- The last bending link of a robot wrist: it swings 125 degrees each way about a fixed housing and carries the tool drive.
- Datum: wrist centre; Y is the bend axis, X the tool axis.
- Fixed housing inside: a 92 mm neck, a 164 mm disc between Y -60 and -32, and a 96 mm nose up to Y 50.
- Bend reducer: 176 mm nose, flange seated at Y -86, twelve M8 on a 202 circle.
- Opposite bearing: 80 x 100 x 10, from Y 61.5; lip seal 80 x 90 x 5 from Y 55.
- Gears of 130 and 70 mm, 96 apart along X, at Y 81 to 95. The smaller one's bearing sleeve is 56 mm across.
- Gear cover over them: seated at Y 84, nine M5: five at 45 degree steps round the rear half of a 150 circle about Y, the others at X 88, Z ±66 and X 125, Z ±40.
- Tool reducer: 116 mm pilot, face at X 168, twelve M6 on a 130 circle.
- Loads: 850 N m static and 2,450 peak about Y; 350 and 1,030 about X.
- Grease inside, dust outside; 300 a year.

Bearings on both sides of the fixed housing make this a fork. I cast it in one piece in ductile iron, so that both bend seats and the tool seat belong to one stiff part. It is bored from three sides.

The reducer side is a ring 23 mm thick. At peak torque each of its twelve M8 screws has to hold 2,450/0.101/12 = 2.0 kN by friction. The other cheek is 31 mm thick and takes seal, bearing and gear room in steps from outside, with a bored seat for the second gear's bearing sleeve 96 mm ahead.

Swing decides the inside. Round clearances leave 3.5 mm beside disc and nose, and two scoops of 97 mm leave 2.5 mm round the neck at either end of travel.

In front the body closes to a 144 mm barrel for the tool reducer. Two threaded ports reach its grease room.

The model, in build123d:

```python
"""Wrist body."""

import math
from collections import namedtuple
from functools import cache
from build123d import *

RANGE = {"J1": (-180, 180), "J2": (-60, 76), "J3": (-86, 90), "J4": (-360, 360), "J5": (-125, 125), "J6": (-360, 360)}
LEAD_IN = 0.8  # chamfer at the mouth of a milled seat
RING_FIT = 0.012  # interference of a bearing's inner ring: k5
DOWELS = {"Dowel": (10, 24), "Small dowel": (6, 16), "Foot dowel": (16, 60)}  # ISO 2338
DOWEL_D, SMALL_DOWEL_D, FOOT_DOWEL_D = (d for d, _ in DOWELS.values())
DOWEL_FLOAT = 1
PITCH = {3: 0.5, 4: 0.7, 5: 0.8, 6: 1, 8: 1.25, 10: 1.5, 12: 1.75, 16: 2, 20: 2.5}
KEYS = {5: (5, 3, 2.3), 6: (6, 3.5, 2.8), 8: (7, 4, 3.3), 10: (8, 5, 3.3)}  # DIN 6885 by width: height, depth in shaft, depth in hub
DRILL_POINT = 118
Seat = namedtuple("Seat", "on d height mouth", defaults=(None,))  # a milled round: its floor, how high it is cleared, and how high a fit's mouth lies
Flat = namedtuple("Flat", "on length width height")  # a face-milled flat
Holes = namedtuple("Holes", "on at d depth tap thread pitch sink reamed", defaults=(0, 0, 0, None, False))
DowelSlot = namedtuple("DowelSlot", "on d depth")  # milled along its plane's X
Keyseat = namedtuple("Keyseat", "shaft width length middle")  # lies toward +X
Spur = namedtuple("Spur", "module teeth width bore key hub_d hub pulled", defaults=(0, 0, False))
Reducer = namedtuple("Reducer", "ratio flange_d flange spigot_d spigot nose_d nose carrier_d height case_at case_m carrier_at carrier_m dowel seal_d input_d")


def sin(degrees):
    return math.sin(math.radians(degrees))


def cos(degrees):
    return math.cos(math.radians(degrees))


def tan(degrees):
    return math.tan(math.radians(degrees))


def spots(d, angles):
    return tuple((d / 2 * cos(a), d / 2 * sin(a)) for a in angles)


def ring(d, count, first=0):
    return spots(d, [first + 360 * k / count for k in range(count)])


def face(way, x=0, y=0, z=0):
    """The plane through a point that looks along "+X", "-Y" and so on."""
    normal = [int(way[0] + "1") * (way[1] == axis) for axis in "XYZ"]
    return Plane((x, y, z), x_dir=(0, 1, 0) if way[1] == "X" else (1, 0, 0), z_dir=tuple(normal))


def tapped(on, at, m, thread, pitch=None):
    pitch = pitch or PITCH[m]
    return Holes(on, at, round(m - pitch + 0.01, 1), thread + 3 * pitch, m, thread, pitch)


def reamed(on, at, d, depth):
    return Holes(on, at, d, depth, reamed=True)


CENTRE = ((0, 0),)


def gauge_hole(on, depth=9):
    """An axis is at zero when a two-pin gauge drops into this hole and into its fellow on the next link."""
    return reamed(on, CENTRE, SMALL_DOWEL_D, depth)


J5_RV = Reducer(61, 224, 16, 176, 28, 176, 38, 154, 46, ring(202, 12, 15), 8, ring(118, 8, 22.5), 10, (), 142, 34)
J6_RV = Reducer(81, 144, 18, 116, 32, 116, 25, 100, 32, ring(130, 12, 15), 6, ring(58, 8, 22.5), 10, spots(70, [0]), 86, 26)
CROSS_WHEEL, CROSS_PINION = (Spur(2, teeth, 14, 17 - RING_FIT, 5, 27, 7) for teeth in (63, 33))
CROSS_CENTRES = CROSS_WHEEL.module * (CROSS_WHEEL.teeth + CROSS_PINION.teeth) / 2
BEARINGS = {"6003": (17, 35, 10), "7010": (50, 80, 16), "6806": (30, 42, 7), "6807": (35, 47, 7), "6816": (80, 100, 10), "6903": (17, 30, 7)}
SEALS = {17: (25, 3), 35: (52, 7), 45: (55, 4), 80: (90, 5), 100: (120, 12)}  # by shaft: outside, width
NECK_D = 92
NOSE_D = 96
J5_SEAT, J5_DISC_D, J5_DISC_IN = -56, 164, -32
J5_FLANGE = J5_SEAT - J5_RV.height
RING_IN, RING_OUT = -63, J5_FLANGE + J5_RV.flange
SLEEVE_D = 56
CARTRIDGE_SCREWS = ring(68, 4, 45)
CHEEK_IN = 53
CHEEK_FLOOR = 69
CHEEK_OUT = 84
CHEEK_SEAL, CHEEK_BEARING, GEAR_FLOOR = 55, 61, 71
CHEEK_OUTLINE = ((0, 0, 82), (88, -58, 22), (128, -28, 17), (128, 28, 17), (88, 58, 22))
CHEEK_ROOM = ((0, 0, 68), (CROSS_CENTRES, 0, 42))
COVER_SCREWS = (*spots(150, (90, 135, 180, 225, 270)), (88, 66), (88, -66), (125, 40), (125, -40))
J6_FLANGE = 168


def turned(outline, on=Plane.XY, mode=Mode.ADD):
    """Revolves (diameter, height) points about the plane's normal; a third number rounds that corner."""
    with BuildSketch() as profile:
        Polygon(*[(p[0] / 2, p[1]) for p in outline], align=None)
        for d, z, *radius in outline:
            if radius:
                fillet(profile.vertices().sort_by_distance((d / 2, z))[0], radius[0])
    upright = Plane(on.origin, x_dir=on.x_dir, z_dir=-on.y_dir)
    revolve(upright * profile.sketch, Axis(on.origin, on.z_dir), mode=mode)


def disc(d, low, high, on=Plane.XY, mode=Mode.ADD, at=CENTRE):
    with BuildSketch(on.offset(low)) as outline:
        with Locations(*at):
            Circle(d / 2)
    extrude(outline.sketch, high - low, dir=on.z_dir, mode=mode)


def block(length, width, radius, low, high, on=Plane.XY, mode=Mode.ADD, taper=0, edge=0):
    with BuildSketch(on.offset(low)) as outline:
        RectangleRounded(length, width, radius) if radius else Rectangle(length, width)
    raised(outline.sketch, on.z_dir, high - low, mode, taper, edge)


def raised(sketch, way, height, mode=Mode.ADD, taper=0, edge=0):
    """Extrudes a sketch, with draft and a rounded far edge if asked."""
    way, outline = Vector(way), sketch.face()
    with BuildPart() as lump:
        extrude(outline if outline.normal_at().dot(way) > 0 else -outline, height, taper=taper)
        if edge:
            fillet(lump.faces().sort_by(Axis((0, 0, 0), way))[-1].edges(), edge)
    add(lump.part, mode=mode)


def belt(circles, on=Plane.XY, inset=0):
    """The outline that a belt takes round circles (x, y, radius), listed anticlockwise."""
    touches = []
    for (x0, y0, r0), (x1, y1, r1) in zip(circles, [*circles[1:], circles[0]]):
        touches.append(math.degrees(math.atan2(y1 - y0, x1 - x0) - math.acos((r0 - r1) / math.hypot(x1 - x0, y1 - y0))))
    rim = lambda c, a: (c[0] + (c[2] - inset) * cos(a), c[1] + (c[2] - inset) * sin(a))
    with BuildSketch(on) as outline:
        with BuildLine():
            for k, circle in enumerate(circles):
                first, last = touches[k - 1], touches[k]
                ThreePointArc(rim(circle, first), rim(circle, first + (last - first) % 360 / 2), rim(circle, last))
                Line(rim(circle, last), rim(circles[(k + 1) % len(circles)], last))
        make_face()
    return outline.sketch


def side(y):
    """The plane at y in which a side view (X, Z) is drawn."""
    return face("-Y", y=y)


def hole_outline(holes):
    steps = [holes.sink] if holes.sink else []
    steps += [(holes.tap, holes.thread)] if holes.tap else []
    outline, top = [(0, 0)], 0
    for d, low in [*steps, (holes.d, holes.depth)]:
        outline += [(d, -top), (d, -low)]
        top = low
    return [*outline, (0, -holes.depth - holes.d / 2 / tan(DRILL_POINT / 2))]


def machined(cuts):
    """Takes seats, flats, slots, holes and keyseats out of the piece."""
    for cut in cuts:
        if isinstance(cut, Seat):
            wall = [(cut.d, cut.height)]
            if cut.mouth:
                wall = [(cut.d, cut.mouth - LEAD_IN), (cut.d + 2 * LEAD_IN + 0.2, cut.mouth + 0.1)]
            turned([(0, 0), (cut.d, 0), *wall, (0, wall[-1][1])], cut.on, Mode.SUBTRACT)
        elif isinstance(cut, Flat):
            block(cut.length, cut.width, 20, 0, cut.height, cut.on, Mode.SUBTRACT)
        elif isinstance(cut, DowelSlot):
            with BuildSketch(cut.on) as slot:
                SlotCenterToCenter(2 * DOWEL_FLOAT, cut.d)
            extrude(slot.sketch, cut.depth, dir=-cut.on.z_dir, mode=Mode.SUBTRACT)
        elif isinstance(cut, Keyseat):
            with BuildSketch(face("+X", cut.shaft / 2 - KEYS[cut.width][1], 0, cut.middle)) as slot:
                SlotOverall(cut.length, cut.width, rotation=90)
            extrude(slot.sketch, KEYS[cut.width][0], mode=Mode.SUBTRACT)
        else:
            with BuildPart() as drill:
                turned(hole_outline(cut))
            add([Location(cut.on) * Pos(*p) * drill.part.solid() for p in cut.at], mode=Mode.SUBTRACT)


def casting(skin, rooms, cuts):
    """A link as poured, less its cores, then machined."""
    with BuildPart() as piece:
        add(skin)
        add(rooms, mode=Mode.SUBTRACT)
        machined(cuts.values())
    return piece.part


@cache
def wrist_body_skin():
    """The fork that swings about J5: X runs toward the tool flange."""
    with BuildPart() as skin:
        turned([(0, 45), (96, 45), (J6_RV.flange_d, 122, 60), (J6_RV.flange_d, J6_FLANGE + 3), (0, J6_FLANGE + 3)], face("+X"))
        block(72, 100, 24, 0, -RING_IN + 4, face("-Y", 120))
        disc(88, 0, CHEEK_IN + 2, face("+Y", CROSS_CENTRES))
        turned([(0, RING_IN), (J5_DISC_D + 7, RING_IN), (J5_DISC_D + 7, J5_DISC_IN + 3, 8), (NOSE_D + 7, J5_DISC_IN + 3), (NOSE_D + 7, CHEEK_IN), (0, CHEEK_IN)], face("+Y"), Mode.SUBTRACT)
        for angle in RANGE["J5"]:  # the neck lies in these scoops at full swing
            disc(NECK_D + 5, 0, 200, Plane((0, 0, 0), (0, 1, 0), (-cos(angle), 0, sin(angle))), Mode.SUBTRACT)
        raised(belt(((0, 0, J5_RV.flange_d / 2), (108, 0, 56)), side(RING_OUT - 3)), (0, 1, 0), RING_IN - RING_OUT + 3, edge=3)
        raised(belt(CHEEK_OUTLINE, side(CHEEK_OUT + 3)), (0, -1, 0), CHEEK_OUT + 3 - CHEEK_IN, edge=4)
    return skin.part


@cache
def wrist_body_rooms():
    with BuildPart() as rooms:
        turned([(0, 98), (62, 98, 8), (80, 137), (110, 137), (110, J6_FLANGE + 15), (0, J6_FLANGE + 15)], face("+X"))
        turned([(0, 8), (36, 8), (56, 19), (56, 33), (50, 36), (50, 80), (0, 80)], face("+Y", CROSS_CENTRES))
        raised(belt(CHEEK_ROOM, side(GEAR_FLOOR + 3)), (0, 1, 0), 26)
        disc(80, CHEEK_IN - 5, 80, face("+Y"))
        disc(J5_RV.nose_d - 7, RING_OUT - 15, RING_IN + 5, face("+Y"))
    return rooms.part


WRIST_BODY_CUTS = {
    "ring face": Flat(face("-Y", 26, RING_OUT), 300, 240, 3),
    "J6 grease ports": tapped(side(RING_OUT), ((132, 24), (132, -24)), 10, 12, 1)._replace(depth=60),
    "ring bore": Seat(side(RING_IN + 1), J5_RV.nose_d, RING_IN + 1 - RING_OUT, RING_IN + 1 - RING_OUT),
    "ring screws": tapped(side(RING_OUT), J5_RV.case_at, J5_RV.case_m, 15),
    "cover face": Flat(face("+Y", 31, CHEEK_OUT), 250, 180, 3),
    "gear floor": Seat(face("+Y", y=GEAR_FLOOR), 130, 4),
    "cartridge face": Seat(face("+Y", CROSS_CENTRES, CHEEK_FLOOR), 81, 6),
    "bearing bore": Seat(face("+Y", y=CHEEK_BEARING), BEARINGS["6816"][1], GEAR_FLOOR - CHEEK_BEARING, GEAR_FLOOR - CHEEK_BEARING),
    "bearing shoulder": Seat(face("+Y", y=CHEEK_BEARING - 1), 94, 1),
    "seal seat": Seat(face("+Y", y=CHEEK_SEAL), *SEALS[80], SEALS[80][1]),
    "seal shoulder": Seat(face("+Y", y=CHEEK_IN - 1), 86, 3),
    "cartridge bore": Seat(face("+Y", CROSS_CENTRES, 32), SLEEVE_D, CHEEK_FLOOR - 32, CHEEK_FLOOR - 32),
    "cartridge screws": tapped(face("+Y", CROSS_CENTRES, CHEEK_FLOOR), CARTRIDGE_SCREWS, 5, 9),
    "cover screws": tapped(face("+Y", y=CHEEK_OUT), COVER_SCREWS, 5, 12),
    "J6 face": Seat(face("+X", J6_FLANGE), J6_RV.flange_d + 6, 4),
    "J6 pilot": Seat(face("+X", J6_FLANGE - 34), J6_RV.spigot_d, 34, 34),
    "J6 screws": tapped(face("+X", J6_FLANGE), J6_RV.case_at, J6_RV.case_m, 14),
    "J5 gauge": gauge_hole(face("+Z", 0, (RING_IN + RING_OUT) / 2, J5_RV.flange_d / 2)),
    "J6 gauge": gauge_hole(face("-Z", J6_FLANGE - 18, 0, -J6_RV.flange_d / 2)),
    **{f"user thread {k}": tapped(Plane((J6_FLANGE - 14, 0, 0), (1, 0, 0), (0, cos(a), sin(a))).offset(J6_RV.flange_d / 2), CENTRE, 5, 7) for k, a in enumerate((30, -30), 1)},
}


@cache
def make_wrist_body():
    return casting(wrist_body_skin(), wrist_body_rooms(), WRIST_BODY_CUTS)


result = make_wrist_body()
```
